On the outside of the link arm's head there is a deep round recess, cast in iron, with the ring of screws that holds the elbow reducer. Design a cap that closes it. The cap keeps scrap and fingers out and gives the elbow a clean face. It does not have to seal, because the reducer behind has its own seals.

Taken from the elbow axis and the recess's outer rim:
- The mouth is about 232 mm across, as cast.
- A post, about 44 mm across, stands in the middle. Its end is 3 mm below the rim and has three M6 threads, 12 mm deep, on a 26 mm circle.

Nothing of the cap's edge should stand above the rim, where a passing hose could catch. A fitter removes it to reach the screws. Volume is 1,000 a year.

The post carries the cap, so the rim needs no machining and no threads. That leaves a plain disc of 2 mm DC01 sheet, laser cut with its three holes, tumbled and powder coated. A dished cap would need a press tool and would gain nothing here.

- **Diameter.** 226 mm leaves 3 mm all round to a cast edge. The threads are drilled, and on an iron casting as long as the link arm they can lie 2 mm out of line with that edge. The disc then still has about 1 mm on the near side; one of 230 mm, with only about 1 mm all round, would foul the rim on some arms and not go down on the post. The gap on the far side grows to about 5 mm, which still keeps out fingers and all but small chips.
- **Thickness.** On a post 3 mm below the rim, a 2 mm sheet ends 1 mm below it, so the edge is sheltered. Only the low screw heads in the middle stand out.
- **Fixing.** Three 6.6 mm holes on the 26 mm circle. Three screws hold the disc flat on the post, and one hand tool opens the whole recess.

The disc reaches 91 mm beyond the post without support. It is a cover, not a step.

The part in build123d (millimetres):

```python
"""Elbow cap. The origin is on the elbow axis at the end of the post, 3 mm below the rim; z points out of the recess."""

import math
from collections import namedtuple
from dataclasses import dataclass
from build123d import *

LINK_LENGTH = 1250
PITCH = {3: 0.5, 4: 0.7, 5: 0.8, 6: 1, 8: 1.25, 10: 1.5, 12: 1.75, 16: 2, 20: 2.5, 27: 2, 78: 1.5}
FINE = 1.5  # pitch of fine threads
Ring = namedtuple("Ring", "count circle screw")
SHEET = 2
HEAD_OUT = -305


def right(y, x=0, z=0):
    return Plane((x, y, z), (1, 0, 0), (0, -1, 0))


def polar(r, angle):
    return r * math.cos(math.radians(angle)), r * math.sin(math.radians(angle))


def circle_of(ring):
    return [polar(ring.circle / 2, (k + 0.5) * 360 / ring.count) for k in range(ring.count)]


def corners(width, height, *radius, x=0, y=0):
    return [(x + u * width / 2, y + v * height / 2, *radius) for u, v in ((-1, -1), (1, -1), (1, 1), (-1, 1))]


CENTRE = ((0, 0),)


def blends(points):
    """Start, middle and end of the arc at each corner (x, y, radius); a corner (x, y) is one point."""
    out = []
    for a, b, c in zip(points[-1:] + points[:-1], points, points[1:] + points[:1]):
        p = Vector(b[:2])
        if len(b) < 3:
            out.append((p,))
            continue
        u, v = (Vector(a[:2]) - p).normalized(), (Vector(c[:2]) - p).normalized()
        half = math.acos(u.dot(v)) / 2
        leg = b[2] / math.tan(half)
        out.append((p + u * leg, p + (u + v).normalized() * (b[2] / math.sin(half) - b[2]), p + v * leg))
    return out


def outline(points):
    arcs, edges = blends(points), []
    for arc, following in zip(arcs, arcs[1:] + arcs[:1]):
        if len(arc) == 3:
            edges.append(Edge.make_three_point_arc(*arc))
        if (arc[-1] - following[0]).length > 1e-5:
            edges.append(Edge.make_line(arc[-1], following[0]))
    return Wire(edges)


CUT = Mode.SUBTRACT


def pad(plane, points, height, mode=Mode.ADD):
    extrude(plane * Face(outline(points)), amount=height, dir=plane.z_dir, mode=mode)


def revolved(plane, points):
    """The solid of a half section (radius, height[, corner radius]) about the plane's normal."""
    return Solid.revolve(Plane.XZ * Face(outline(points)), 360, Axis.Z).moved(plane.location)


def boss(plane, d, height, mode=Mode.ADD, spots=CENTRE):
    with BuildSketch(plane) as sketch:
        with Locations(*spots):
            Circle(d / 2)
    extrude(sketch.sketch, amount=height, mode=mode)


@dataclass
class Holes:
    """Drilled down from a plane. The depth is that of the full diameter, or of the thread."""
    plane: Plane
    spots: list
    d: float
    depth: float
    tapped: bool = False
    through: bool = False
    reamed: bool = False
    fine: bool = False
    rise: float = 0
    countersink: float = 0

    @property
    def pitch(self):
        return FINE if self.fine else PITCH[self.d]

    @property
    def drill(self):
        return round(self.d - self.pitch + 0.001, 1) if self.tapped else self.d - (0.2 if self.d < 13 else 0.5) * self.reamed

    @property
    def drilled(self):
        return self.depth + (0 if self.through else 3 * self.pitch if self.tapped else 2 * self.reamed)

    def solids(self):
        r, core = self.d / 2, self.drill / 2
        section = [(0, self.rise), (r, self.rise), (r, -self.depth)]
        if self.countersink:
            section[1:2] = (self.countersink / 2, 0), (r, r - self.countersink / 2)
        if self.drilled > self.depth:
            section += [(core, -self.depth), (core, -self.drilled)]
        section.append((0, -self.drilled - (0 if self.through else core / math.tan(math.radians(59)))))
        return [revolved(Plane(self.plane.location * Pos(*spot)), section) for spot in self.spots]


def machine(*features):
    if features:
        add([solid for feature in features for solid in feature.solids()], mode=CUT)


def tapped(plane, ring, depth, **more):
    return Holes(plane, circle_of(ring), ring.screw, depth, tapped=True, **more)


def clear(screw):
    return {3: 3.4, 4: 4.5, 5: 5.5, 6: 6.6, 8: 9, 10: 11, 12: 13.5, 16: 17.5}[screw]


HEAD_CAP_HOLES = tapped(right(HEAD_OUT + 3, 0, LINK_LENGTH), Ring(3, 26, 6), 12)


@dataclass
class Flat:
    """Cut from sheet: an outline, windows, round holes as (diameter, spots), and what is machined afterwards."""
    thickness: float
    points: list
    windows: list = ()
    holes: list = ()
    cuts: list = ()


# 3 mm clear of the cast mouth all round, as the drilled threads can lie 2 mm out of line with it
ELBOW_CAP = Flat(SHEET, corners(226, 226, 113), [], [(clear(6), HEAD_CAP_HOLES.spots)])
piece = ELBOW_CAP

with BuildPart() as part:
    pad(Plane.XY, piece.points, piece.thickness)
    for window in piece.windows:
        pad(Plane.XY, window, piece.thickness, CUT)
    for d, spots in piece.holes:
        boss(Plane.XY, d, piece.thickness, CUT, spots)
    machine(*piece.cuts)

result = part.part
```
